A 12 mm carbon tube, a bar for instruments, must be held on a drone's moulded arm without drilling either. Ten a year.

Datum: the arm's top face, below the tube's inner end, 4 mm left of the arm's centreline, seen from above looking outboard. The tube's axis is 11 mm up and leaves level, to the left and outboard, at 60° to the arm. A 14 mm nose continues inwards.

The arm is 7 mm deep. It is 25 mm wide at the datum and widens to 26.3 mm at 16 mm outboard, still within the saddle's reach. Beside its 3 mm spine lie two triangular windows, 1 mm inboard of the datum: 20 mm between the centres of their 2 mm ribs at the arm's centreline, closing to nothing 12.5 mm out. Two toe clamps, 14 mm wide and 2 mm outboard of the datum, grip the rails from below. Each takes a 2.9 mm thread-forming screw 17.5 mm from the centreline, and stands its heel 22 to 24.5 mm out, 4.6 mm below the arm's top.

A 50 g instrument may hang 94 mm out. A propeller passes above: stay under 24 mm.

The skewed crossing of tube and arm makes this a shape for sintered PA12, with the tube's bore upright in the printer.

The upper block, 18 mm wide and 32 mm long, has a 12.2 mm bore. Two M3 inserts above it take set screws, 10 mm apart, that hold the tube by friction. The top is at 21.5 mm, which leaves 4.4 mm over the bore for the 4 mm inserts and stays below the propeller.

The foot lies across the arm, 14 mm wide and 49 mm long, with a 26.6 mm channel that straddles it. Two tapered pegs, 4 mm deep, fill the windows from rib to rib and stop any sliding along the arm. The clamps only have to pull down. Each has a 2.3 mm pilot, 8.6 mm deep, and a rebate for its heel, which keeps it from turning.

A low cradle on the inner side leaves 0.4 mm round the nose.

The part in build123d (millimetres):

```python
"""Cross tube saddle. Origin: on the frame arm's top, under the tube's inner end. Its foot straddles the arm, two pegs sit in the lattice, and a keeper on each side clamps it down."""

from build123d import *

UP = (Align.CENTER, Align.CENTER, Align.MIN)
DOWN = (Align.CENTER, Align.CENTER, Align.MAX)
SIDES = (-1, 1)
INSERT_M3_D = 4
PILOT_29 = 2.3
LEAD_IN = 0.5
DECK_Z = 145
FRONT_HEADINGS = (210, 150)
WAIST_W = 25
BEAM_H = 7
BAY_R = 133
BAY_PITCH = 28.5
TUBE_PLAY = 0.2
CROSS_X = -163.5
CROSS_Z = 156
CROSS_D = 12
CROSS_Y = -99
SADDLE_W, SADDLE_L, SADDLE_H, SADDLE_TOE, SADDLE_SCREW_Y = 18, 32, 21.5, 12, (-114, -124)
SADDLE_FOOT_T, SADDLE_CHEEK_H, SADDLE_STEP, SADDLE_PEG_D, SADDLE_PEG_Y = 3.5, 7, 4, 4.5, 4.5
SADDLE_PEG_R, SADDLE_PEG_L, SADDLE_PEG_TAPER, SADDLE_CHANNEL_W = BAY_R + 2 * BAY_PITCH, 8.4, 3, WAIST_W + 1.6
KEEPER_R = 193
KEEPER_W = 14
KEEPER_GAP = 0.4
KEEPER_HEEL = 2.4
KEEPER_PLAY = 0.2
KEEPER_PILOT = 8.6
KEEPER_SCREW_Y = 17.5
KEEPER_HEEL_Y = 24.5
NOSE_D = 14
KEEPER_SIDES = [Pos(KEEPER_R, 0) * Rot(0, 0, turn) for turn in (0, 180)]  # on the frame arm: the near side, the far side

axis_z, bore, on_arm = CROSS_Z - DECK_Z, CROSS_D + TUBE_PLAY, Pos(-CROSS_X, -CROSS_Y) * Rot(0, 0, FRONT_HEADINGS[0])
sides, sole = [on_arm * side for side in KEEPER_SIDES], KEEPER_GAP - BEAM_H
with BuildPart() as saddle:
    with Locations((0, -SADDLE_L / 2, SADDLE_H)):
        Box(SADDLE_W, SADDLE_L, SADDLE_H + SADDLE_STEP, align=DOWN)
    fillet(saddle.edges().filter_by(Axis.Y).group_by(Axis.Z)[-1], 5)
    with Locations(sides[0] * Pos(0, 0, sole)):
        Box(KEEPER_W, 2 * KEEPER_HEEL_Y, SADDLE_FOOT_T - sole, align=UP)
    Box(SADDLE_W, SADDLE_TOE, SADDLE_CHEEK_H, align=(Align.CENTER, Align.MIN, Align.MIN))
    with Locations(Pos(0, 0, axis_z) * Rot(-90, 0, 0)):  # room for the nose between the cheeks
        Cylinder(NOSE_D / 2 + 0.4, SADDLE_TOE, align=UP, mode=Mode.SUBTRACT)
    with Locations(sides[0]):  # the channel that the arm lies in
        Box(4 * SADDLE_W, SADDLE_CHANNEL_W, BEAM_H, align=DOWN, mode=Mode.SUBTRACT)
    with BuildSketch():  # the pegs fill their windows from rib to rib, so the saddle can't slide along the arm
        with Locations(*[on_arm * Pos(SADDLE_PEG_R, s * SADDLE_PEG_Y) for s in SIDES]):
            SlotOverall(SADDLE_PEG_L, SADDLE_PEG_D)
    extrude(amount=-SADDLE_STEP, taper=SADDLE_PEG_TAPER)
    with Locations(*[side * Pos(0, KEEPER_HEEL_Y, KEEPER_HEEL - BEAM_H) for side in sides]):  # the rebate that a keeper's heel stands in, which keeps it from turning
        Box(KEEPER_W, 2 * (KEEPER_HEEL + KEEPER_PLAY), KEEPER_HEEL, align=DOWN, mode=Mode.SUBTRACT)
    with Locations(*[side * Pos(0, KEEPER_SCREW_Y, sole) for side in sides]):
        Cylinder(PILOT_29 / 2, KEEPER_PILOT, align=UP, mode=Mode.SUBTRACT)
    with Locations(Pos(0, 0, axis_z) * Rot(90, 0, 0)):
        Hole(bore / 2)
    with Locations(Pos(0, -SADDLE_L, axis_z) * Rot(-90, 0, 0)):
        Cone(bore / 2 + LEAD_IN, bore / 2 - LEAD_IN, 2 * LEAD_IN, align=UP, mode=Mode.SUBTRACT)
    with Locations(*[(0, y - CROSS_Y, axis_z) for y in SADDLE_SCREW_Y]):
        Cylinder(INSERT_M3_D / 2, SADDLE_H, align=UP, mode=Mode.SUBTRACT)

result = saddle.part
```
